Each of a breaker's two poles closes its circuit with one of these, carrying 16 A. Datum: the pivot axis; x runs towards the contact, y in the opening direction.
- Turns on a 4 mm plastic sleeve, between shoulders 1.4 mm apart in the phase pole and 1.6 mm in the neutral
- Lands on a silver tip, 3.4 mm square, centred at x 17.5, y −5.5 mm in the phase pole and y −5 mm in the neutral, which closes first
- Contact spring, 3.2 mm outside and 2.3 mm inside, pushes along +x at y 7.8 mm with up to 9.3 N, against a face at x −1.3; a stop meets the other side at x 1.3
- In the phase pole, a trip pad strikes from below at x 5.6 to 8.8, y −1.25 mm
- A catch passes the axis at x −3.6 mm
- A 2 mm² copper braid is welded to the upper edge near x 5.8 mm
- The whole breaker may give off only 2.5 W
- Same part in both poles; 4,000,000 a year

Everything that touches the arm lies in one plane, so it can be a flat blank and serve either pole. It is stamped from 1.2 mm copper, which leaves at least 0.2 mm between the shoulders, and silver plated, because it lands on the tip directly.

From the braid to the contact it is at least 3.3 mm high, or 4 mm². That is 0.0175 × 0.014/4 = 0.06 mΩ, or 0.016 W at 16 A. The straight lower edge takes the trip pad; beyond it the arm drops to the tip.

The tail is 2.6 mm wide. The spring bends it with 9.3 × 3.6/1.35 = 25 MPa, which is low for copper. A nib, 1.7 mm high and 1.3 mm long, enters the spring and keeps it from sliding off.

The bore is 4.2 mm, for free turning. Behind it only 1.2 mm of copper remains, so that the heel ends at x −3.3 mm and the catch passes with 0.3 mm to spare.

The part in CadQuery (millimetres):

```python
"""Contact arm."""

import cadquery as cq

SLEEVE_D = 4
TAIL_EDGE = -5.5
ARM_T = 1.2
ARM_RING_R = 3.6
ARM_TAIL = 1.3
SPRING_ARM = 7.8


def figure(*points, thickness):
    """A polygonal plate, centred on XY; a third number rounds a corner."""
    plate = (
        cq.Workplane("XY", origin=(0, 0, -thickness / 2))
        .polyline([point[:2] for point in points])
        .close()
        .extrude(thickness)
    )
    for x, y, *own in points:
        if own:
            plate = plate.edges(cq.selectors.NearestToPointSelector((x, y, 0))).fillet(own[0])
    return plate


ARM_BORE = SLEEVE_D + 0.2
ARM_HEEL = ARM_BORE / 2 + ARM_T  # the tripped catch swings past it
ARM_NIB = [(-ARM_TAIL, SPRING_ARM + 0.85), (-2.6, SPRING_ARM + 0.85, 0.4), (-2.6, SPRING_ARM - 0.85, 0.4), (-ARM_TAIL, SPRING_ARM - 0.85)]
ARM = [(ARM_RING_R, -1.3, 1), (11.5, -1.2, 2), (15.3, TAIL_EDGE, 2), (19.2, TAIL_EDGE, 2), (21.8, -2.6, 0.8), (20.6, -1.2, 0.8), (17, -2, 2),
       (12.6, 2.3, 3), (ARM_RING_R, 2.3, 0.6), (ARM_TAIL, 4.2, 0.6), (ARM_TAIL, 9.8, 0.6), (-ARM_TAIL, 9.8, 0.6), *ARM_NIB,
       (-ARM_TAIL, ARM_RING_R, 0.4), (-ARM_HEEL, 1.2, 3.2), (-ARM_HEEL, -ARM_RING_R, 3.2), (2.4, -ARM_RING_R, 2)]

bore = cq.Workplane("XY").circle(ARM_BORE / 2).extrude(ARM_T, both=True)

result = figure(*ARM, thickness=ARM_T).cut(bore)
```
